Two right-angle gear pairs, both 1:1, take a robot's tool rotation round two corners in its wrist. Please design one gear that serves in all four places; that makes 6,000 a year.

Measure along the gear's axis from the apex of its pair. Each gear runs in two taper roller bearings, 25 × 42 × 12 mm, back to back with a 2.5 mm ring between the cups. The first cone's back is at 31 mm. There is a 0.5 mm shim at either end and a circlip behind. The room round the teeth is 54 mm across.

The shafts come in from the rear. They are 17 mm thick and end in a spline of 15 teeth, module 1, with 25 degree flanks. The spline's front end lies 22 to 25 mm from the apex, depending on the place. Peak torque is 45 N m, rated 14, in grease.

Four identical gears need one set of cutters and one kind of spare, a lapped pair, and the 1:1 ratio allows it. In 54 mm of room I fit 15 teeth of module 3: 45 mm pitch diameter, 49 mm over the tips.

The face is 9 mm wide. At the mean diameter of 38.6 mm, 45 N m push with 2,330 N and bend a tooth with roughly 300 N/mm². That is too much for a plain steel in long service, but case-hardened 16MnCr5 takes it, and rated torque gives only a third.

A 33 mm collar backs the front shim. One ground 25 mm journal carries both bearings, up to the circlip groove at 58 mm.

The spline ends 49 mm from the apex, so every shaft finds more than 20 mm of it. Behind it the bore is 18 mm, so a 17 mm shaft slides through freely. Teeth are milled on a turned blank, then the gear is hardened. That warps the teeth a little, so the gears are then lapped in pairs and stay together: a worn one is replaced with its mate.

The part in CadQuery (millimetres):

```python
"""Mitre gear."""

import math
import cadquery as cq


def polar(radius, angle):
    return radius * math.cos(math.radians(angle)), radius * math.sin(math.radians(angle))


EDGE = 0.5
BEVEL_BACKLASH = 0.05
BEARING_WIDTH, BEARING_RIB = 12, 33  # a taper roller bearing: its width, the cone's back
BEVEL_SHIM, CUP_RING = (25, 35, 0.5), (30, 42, 2.5)  # DIN 988
CIRCLIP_GROOVE = (23.9, 1.3)  # DIN 471: groove and its width
TWIST_SPLINE = 15
MODULE, COUNT, FACE, BACK = 3, 15, 9, 29
BEVEL_BEARINGS, MITRE_SHOULDER, MITRE_SPLINE_END = 2 * BEARING_WIDTH + CUP_RING[2], 31, 49  # two taper bearings back to back, with a ring between their cups
SMALL_JOURNAL = 25.01


def stepped(start, outer, inner, edge=EDGE):
    """The profile of a turned piece from its steps (diameter, level at which it ends), with chamfers on the outside corners and at the mouths of the bore."""
    def side(steps):
        return [p for (d, end), begin in zip(steps, [start, *[end for _, end in steps]]) for p in ((d, begin), (d, end))]
    corners, profile = side(outer) + side(inner)[::-1], []
    for before, (d, z), after in zip([corners[-1], *corners], corners, [*corners[1:], corners[0]]):
        legs = [cq.Vector((p[0] - d) / 2, p[1] - z, 0) for p in (before, after)]
        cut = min(edge, *(0.3 * leg.Length for leg in legs))
        outside = legs[0].cross(legs[1]).z < 0 and (z in (start, outer[-1][1]) or (d, z) in side(outer) and cut == edge)
        profile += [(d + 2 * cut * leg.normalized().x, z + cut * leg.normalized().y) for leg in legs] if outside else [(d, z)]
    return profile


def tooth_half(module, count, angle, backlash, radius):
    """Half the angle that an involute tooth takes up at a radius."""
    pressure = math.radians(angle)
    pitch_radius = module * count / 2
    roll = math.acos(min(1, pitch_radius * math.cos(pressure) / radius))
    return math.degrees((math.pi * module / 2 - backlash) / (2 * pitch_radius) + math.tan(pressure) - pressure - math.tan(roll) + roll)


def spline_bore(count):
    """An involute spline of module 1; 25 degree flanks. Its teeth are eased at their tips, to clear the fillets that the hob leaves on the shaft."""
    radii = [count / 2 + height for height in (-1, -0.5, 0, 0.575, 1.15)]
    points = []
    for k in range(count):
        for side in (-1, 1):
            for r in radii[::-side]:
                ease = 0.2 if r < count / 2 - 0.75 else 0
                points.append(polar(r, 360 * k / count + side * tooth_half(1, count, 25, -ease, r)))
    return points


def bevel_point(height, scale=1.0, angle=0):
    """A point on a mitre gear's back cone, at a height over the pitch line and an angle from the middle of a gap; scale draws it toward the apex."""
    cone = MODULE * COUNT / math.sqrt(2)
    out, side = polar(cone + height, angle)
    return cq.Vector(out / math.sqrt(2), side, (2 * cone - out) / math.sqrt(2)) * scale


def bevel_flank(height, scale=1.0, side=1):
    """A point on the flank of the gap that lies along +x."""
    count = COUNT * math.sqrt(2)
    half = 180 / count - tooth_half(MODULE, count, 20, BEVEL_BACKLASH, MODULE * count / 2 + height)
    return bevel_point(height, scale, side * half)


BEVEL_TOE = 1 - FACE * math.sqrt(2) / (MODULE * COUNT)
BEVEL_HEIGHTS = (-1.25 * MODULE, 0, 1.15 * MODULE)


def bevel_profile(shank, bore):
    """The blank: cones in front, then the steps of the shank and of the bore."""
    tip, root = 0.9 * MODULE, -1.6 * MODULE
    cones = [(2 * p.x, p.z) for p in (bevel_point(root, BEVEL_TOE), bevel_point(tip, BEVEL_TOE), bevel_point(tip), bevel_point(root))]
    plain = stepped(cones[0][1], [(cones[3][0], BACK), *shank], bore)
    return cones + plain[2:]


def bevel_gap():
    """The gap between two teeth, along +x."""
    sections = []
    for scale in (BEVEL_TOE - 0.03, 1.03):
        left, right = ([bevel_flank(h, scale, side) for h in BEVEL_HEIGHTS] for side in (1, -1))
        sections.append(cq.Wire.assembleEdges([
            cq.Edge.makeThreePointArc(*left),
            cq.Edge.makeLine(left[2], right[2]),
            cq.Edge.makeThreePointArc(*right[::-1]),
            cq.Edge.makeLine(right[0], left[0]),
        ]))
    return cq.Workplane(obj=cq.Solid.makeLoft(sections, True))


SHANK_CLIP = BEVEL_BEARINGS + BEVEL_SHIM[2]  # from the front cone's back to the circlip


def bevel_shank(cone):
    """A shank for two taper bearings between shims, which are picked at assembly: the front one sets the mesh, the rear one the bearings' play."""
    clip = cone + SHANK_CLIP
    return [(BEARING_RIB, cone - BEVEL_SHIM[2]), (SMALL_JOURNAL, clip), (CIRCLIP_GROOVE[0], clip + CIRCLIP_GROOVE[1]), (24.8, clip + 4)]


MITRE_END = MITRE_SHOULDER + SHANK_CLIP + 4

profile = bevel_profile(bevel_shank(MITRE_SHOULDER), [(TWIST_SPLINE - 2, MITRE_SPLINE_END), (18, MITRE_END)])
bevel = cq.Workplane("YZ").polyline([(-d / 2, z) for d, z in profile]).close().revolve(360, (0, 0), (0, 1))

gap = bevel_gap()
for k in range(COUNT):
    bevel = bevel.cut(gap.rotate((0, 0, 0), (0, 0, 1), (180 + 360 * k) / COUNT))

bore = cq.Workplane("XY", origin=(0, 0, 16)).polyline(spline_bore(TWIST_SPLINE)).close().extrude(MITRE_SPLINE_END - 16)

result = bevel.cut(bore)
```
